- A landing leg for a 2.5 kg drone, holding a skid and a payload rail. 20,000 a year.
- Datum: x out from the aircraft's centreline, y up from the floor; the leg lies in this plane.
- Top: a flat plate's underside at y = 191.4, with M3 screws coming down at x = 17 and x = 60.
- Rail: 10 mm tube square to the plane, at (30, 181).
- Skid: 8 mm tube square to the plane, at (147, 8). Both tubes must be locked against sliding and turning.
- A camera swings within 60 mm of (0, 101); keep well outside its view.
- Landing: up to 75 N upward at the skid, with some fore-and-aft drag.
- A 7 mm wide light strip may be glued along one side.
- Sun, damp, -15 to 40 °C.

The leg should flex on landing, stay light and keep out of the picture, so it bows outward from plate to skid. Glass-filled nylon, moulded, gives that shape with its eyes and ribs in one shot.

The load's lever grows toward the top, so the bow widens from 8 mm at the skid to about 16 at the shoulder. There 75 N acts 65 mm away, and the 9 mm deep channel sees under 20 MPa. An open channel is weak in twist, which drag on the skid causes, so a zigzag rib ties its two rims together. The closed back stays smooth for the light strip.

The inner screw pulls with about 75 x 87 / 43 = 152 N, so both screws bite in 10 mm brass inserts, moulded into 11 mm bosses. The tube eyes are 16 mm long, wider than the leg, to hold the tubes square. Their bores have 0.2 mm play, and a small boss on each is drilled for a tapping screw that locks the tube.

CAD program (build123d, mm):

```python
"""Left leg."""

import math
from build123d import *

DRAFT = 1  # degrees, on mouldings
LEG_INSERT_D = 5
LEG_INSERT_L = 10
INSERT_GROOVE = 0.3
ARM_Z = 234  # top of the arms
PLATE_GAP, PLATE_T = 38, 1.6
DECK_Z = ARM_Z - PLATE_GAP  # top of the lower plate
GEAR_PLATE_T = 3
GEAR_Z = DECK_Z - PLATE_T - GEAR_PLATE_T  # top of the legs
LEG_T = 9
LEG_WEB = 2.4
LEG_RIM = 2.3
LEG_RIB = 1.6
LEG_OUTER, LEG_INNER = (-12, 32.3, 165), (-12, 23.7, 156)  # centre and radius of the bow's two edges
LEG_NODES = [-5, -5, -1.5, 2, 6, 10, 14, 18, 22, 26, 30, 34.5, 39, 44, 49, 54, 59]  # degrees along the bow at which the zigzag rib meets a rim
LEG_SCREWS_X, LEG_BOSS_D, LEG_BOSS_L = [17, 60], 11, 12
SKID_X = 147
SKID_Z = 8
SKID_D = 8
EYE_L = 16
EYE_WALL = 3
EYE_PLAY = 0.2
EYE_BOSS_D, EYE_BOSS_H, PILOT_D = 6, 3.6, 1.7  # a screw locks each tube in its eye
RAIL_X = 30
RAIL_Z = 181
RAIL_D = 10
DOWN = (Align.CENTER, Align.CENTER, Align.MAX)


def turned(x, y, degrees):
    c, s = math.cos(math.radians(degrees)), math.sin(math.radians(degrees))
    return (x * c - y * s, x * s + y * c)


def outline(corners):
    """A face from corners (x, y) or (x, y, radius)."""
    points, arcs = [Vector(c[0], c[1]) for c in corners], []
    for k, corner in enumerate(corners):
        here, radius = points[k], corner[2] if len(corner) > 2 else 0
        back, on = (points[k - 1] - here).normalized(), (points[(k + 1) % len(points)] - here).normalized()
        half = math.radians(back.get_angle(on)) / 2
        if radius:
            reach = radius / math.tan(half)
            arcs.append((here + back * reach, here + (back + on).normalized() * (radius / math.sin(half) - radius), here + on * reach))
        else:
            arcs.append((here, None, here))
    edges = []
    for (start, middle, end), following in zip(arcs, arcs[1:] + arcs[:1]):
        if middle is not None:
            edges.append(Edge.make_three_point_arc(start, middle, end))
        if (following[0] - end).length > 1e-6:
            edges.append(Edge.make_line(end, following[0]))
    face = Face(Wire(edges))
    return face if face.normal_at().Z > 0 else outline(corners[::-1])


def about_x(half, *middle):
    return [*half, *middle, *[(c[0], -c[1], *c[2:]) for c in half[::-1]]]


def inset_triangle(corners, inset, radius):
    """A triangle with its sides moved inward and its corners rounded."""
    a, b, c = (Vector(*p) for p in corners)
    sides = [(b - c).length, (c - a).length, (a - b).length]
    centre = (a * sides[0] + b * sides[1] + c * sides[2]) / sum(sides)
    inner = (b - a).cross(c - a).length / sum(sides)
    shrunk = [centre + (p - centre) * (1 - inset / inner) for p in (a, b, c)]
    return outline([(p.X, p.Y, radius) for p in shrunk])


def lathe_section(corners):
    """Corners (radius, z), ready to revolve about Z."""
    return Plane.XZ * outline(corners)


LEG_INSERTS = [Location((x, GEAR_Z, 0), (-90, 0, 90)) for x in LEG_SCREWS_X]
BOW_X, BOW_Y, BOW_R = ((a + b) / 2 for a, b in zip(LEG_OUTER, LEG_INNER))


def on_bow(edge, inset, degrees):
    """The point at that angle from the bow's middle, inset from its outer or inner edge."""
    x, y, r = edge
    r += inset if r < BOW_R else -inset
    along, across = turned(x - BOW_X, y - BOW_Y, -degrees)
    dx, dy = turned(along + math.sqrt(r * r - across * across), 0, degrees)
    return (BOW_X + dx, BOW_Y + dy)


def leg_pockets(hand):
    """The triangles on both sides of the zigzag rib, and the hollow of the head."""
    outer, inset = LEG_SCREWS_X[1], LEG_RIM - LEG_RIB / 2
    nodes = [on_bow(LEG_OUTER if k % 2 else LEG_INNER, inset, a) for k, a in enumerate(LEG_NODES)]
    nodes.append((outer + LEG_BOSS_D / 2, GEAR_Z - 3))
    eye, boss, top = RAIL_X + RAIL_D / 2 + EYE_WALL + 0.2, outer - LEG_BOSS_D / 2 - 0.1, GEAR_Z - LEG_RIM
    under = GEAR_Z - LEG_BOSS_L - 0.1
    head = [(RAIL_X + 3, top), (eye, RAIL_Z + 3.5), on_bow(LEG_INNER, LEG_RIM, 71), on_bow(LEG_INNER, LEG_RIM, LEG_NODES[-1] + 0.5),
            (outer + LEG_BOSS_D / 2, under), (boss, under), (boss, top)]
    with BuildPart() as pockets:
        with BuildSketch(Plane.XY.offset(LEG_T / 2)):
            add([inset_triangle(nodes[k:k + 3], LEG_RIB / 2, 0.8) for k in range(len(nodes) - 2)])
            add(outline([(*corner, 0.6) for corner in head]))
        extrude(amount=LEG_WEB - LEG_T, taper=DRAFT)
    return pockets.part if hand > 0 else pockets.part.mirror(Plane.XY)


LEG_EYES = [(SKID_X, SKID_Z, SKID_D), (RAIL_X, RAIL_Z, RAIL_D)]
EYE_SEATS = [Pos(x, y) * Rot(0, 0, a) * Pos(d / 2 + EYE_BOSS_H, 0) * Rot(0, 90, 0) for (x, y, d), a in zip(LEG_EYES, (180, 270))]


def insert_body(d, length):
    """The nylon fills the two grooves, which bear the pull. The knurl on the three lands, which bears the torque, isn't drawn"""
    with BuildPart() as body:
        with BuildSketch(Plane.XZ):
            Rectangle(d / 2, length, align=(Align.MIN, Align.MAX))
            with Locations((d / 2, -0.3 * length), (d / 2, -0.7 * length)):
                Rectangle(2 * INSERT_GROOVE, 0.2 * length, mode=Mode.SUBTRACT)
        revolve(axis=Axis.Z)
    return body.part


hand = 1
drilled = True

inner, outer = LEG_SCREWS_X
foot, shoulder, crown = -7, 54, 75
with BuildPart() as leg:
    with BuildSketch():
        with BuildLine():
            ThreePointArc(*[on_bow(LEG_OUTER, 0, a) for a in (foot, 0, shoulder)])
            Polyline(on_bow(LEG_OUTER, 0, shoulder), (outer + LEG_BOSS_D / 2 - 1, GEAR_Z), (RAIL_X, GEAR_Z), on_bow(LEG_INNER, 0, crown))
            ThreePointArc(*[on_bow(LEG_INNER, 0, a) for a in (crown, 0, foot)])
            Line(on_bow(LEG_INNER, 0, foot), on_bow(LEG_OUTER, 0, foot))
        make_face()
    extrude(amount=LEG_T / 2, taper=DRAFT)
    fillet(leg.edges().group_by(Axis.Z)[-1].sort_by(SortBy.LENGTH)[-2:], 0.8)
    mirror(about=Plane.XY)
    add(leg_pockets(hand), mode=Mode.SUBTRACT)
    neck = [(inner, GEAR_Z), (inner, GEAR_Z - LEG_BOSS_L), (RAIL_X - 3, RAIL_Z - 7), (RAIL_X + 1, GEAR_Z)]
    extrude(outline(neck), LEG_WEB, both=True)
    with Locations(*LEG_INSERTS):
        Cylinder(LEG_BOSS_D / 2, LEG_BOSS_L, align=DOWN)
        add(insert_body(LEG_INSERT_D, LEG_INSERT_L), mode=Mode.SUBTRACT)
    with Locations(*EYE_SEATS):
        Cylinder(EYE_BOSS_D / 2, EYE_WALL, align=DOWN)
    for x, y, d in LEG_EYES:
        r, out = (d + EYE_PLAY) / 2, d / 2 + EYE_WALL
        eye = Axis((x, y, 0), (0, 0, 1))
        revolve(Pos(x, y) * lathe_section(about_x([(0, EYE_L / 2), (out - 0.2, EYE_L / 2)], (out, 0))), eye)
        revolve(Pos(x, y) * lathe_section(about_x([(0, EYE_L / 2), (r + 0.5, EYE_L / 2), (r, EYE_L / 2 - 0.8)])), eye, mode=Mode.SUBTRACT)
    if drilled:
        with Locations(*EYE_SEATS):
            Cylinder(PILOT_D / 2, EYE_BOSS_H + 1, align=DOWN, mode=Mode.SUBTRACT)

result = leg.part
```
